The rover's stereo head is a rectangular aluminium tube, 60 mm front to back and 50 high outside, with 4 mm walls, sawn square. Each end needs a lid that keeps dust out and comes off to reach the camera.

Take the tube's end as datum. The rear wall has one countersunk M3 hole at mid-height, 6 mm in from the end; its screw reaches 6 mm past the wall. A camera case starts 3 mm inside the end. It fills the front of the tube as far back as 34 mm from the outer front face, and its plug reaches 38 mm. The lid sees only handling. It should match the tube's outline and add no more than 5 mm to the length. Four a year.

There is one screw hole, in the rear wall, so the lid must locate itself and bring its own thread. I mill it from 6061-T6 plate.

A 3 mm plate covers the tube's 60 x 50 mm outline. Behind it a spigot of 51.65 x 41.65 mm enters the tube with 0.35 mm of play and stops the lid from shifting. It is 2.5 mm deep, because the camera begins at 3.

At the rear the spigot grows into a lug 16 mm wide and 12 thick that reaches 11 mm in. It takes the M3 thread 6 mm from the end. The lug starts about 44 mm behind the tube's front face, so it stays some 6 mm clear of the camera's plug.

The model, in FreeCAD:

```python
"""Head cap. x to the rear; one screw into its lug holds it."""

import math
import FreeCAD as App
import Part
from FreeCAD import Vector

X = Vector(1, 0, 0)
PITCH = {2.5: 0.45, 3: 0.5, 4: 0.7, 5: 0.8, 6: 1.0}  # ISO coarse threads
RAW = 0.35  # play against a tube as it is drawn
HEAD_DEPTH = 60
HEAD_H = 50
HEAD_WALL = 4
HEAD_CAP_T = 3
HEAD_CAP_SCREW = 6  # from the tube's end, in its back wall


def rounded_box(x, length, width, r, bottom, top):
    """A box centred on (x, 0) with its upright edges rounded."""
    box = Part.makeBox(length, width, top - bottom, Vector(x - length / 2, -width / 2, bottom))
    upright = [e for e in box.Edges if abs(e.Vertexes[0].Z - e.Vertexes[1].Z) > 1e-6]
    return box.makeFillet(r, upright)


def drill(part, spots, way, d, depth):
    for s in spots:
        part = part.cut(Part.makeCylinder(d / 2, depth, Vector(*s), way))
    return part


def tap(part, spots, way, m, reach):
    """Blind threads for screws that reach so far in."""
    thread = math.ceil(2 * (reach + 1.5 * PITCH[m]) + 0.2) / 2
    part = drill(part, spots, way, m, thread)
    return drill(part, spots, way, m - PITCH[m], thread + 2 * PITCH[m])


back = (HEAD_DEPTH - RAW) / 2 - HEAD_WALL
cap = rounded_box(0, HEAD_DEPTH, HEAD_H, 1, 0, HEAD_CAP_T)
spigot = rounded_box(0, HEAD_DEPTH - 2 * HEAD_WALL - RAW, HEAD_H - 2 * HEAD_WALL - RAW, 2, -2.5, 0)
lug = rounded_box(back - 6, 12, 16, 2, -HEAD_CAP_SCREW - 5, 0)
cap = cap.fuse(spigot).fuse(lug).removeSplitter()
cap = tap(cap, [(back, 0, -HEAD_CAP_SCREW)], -X, 3, 6)

result = cap
Part.show(result)
```
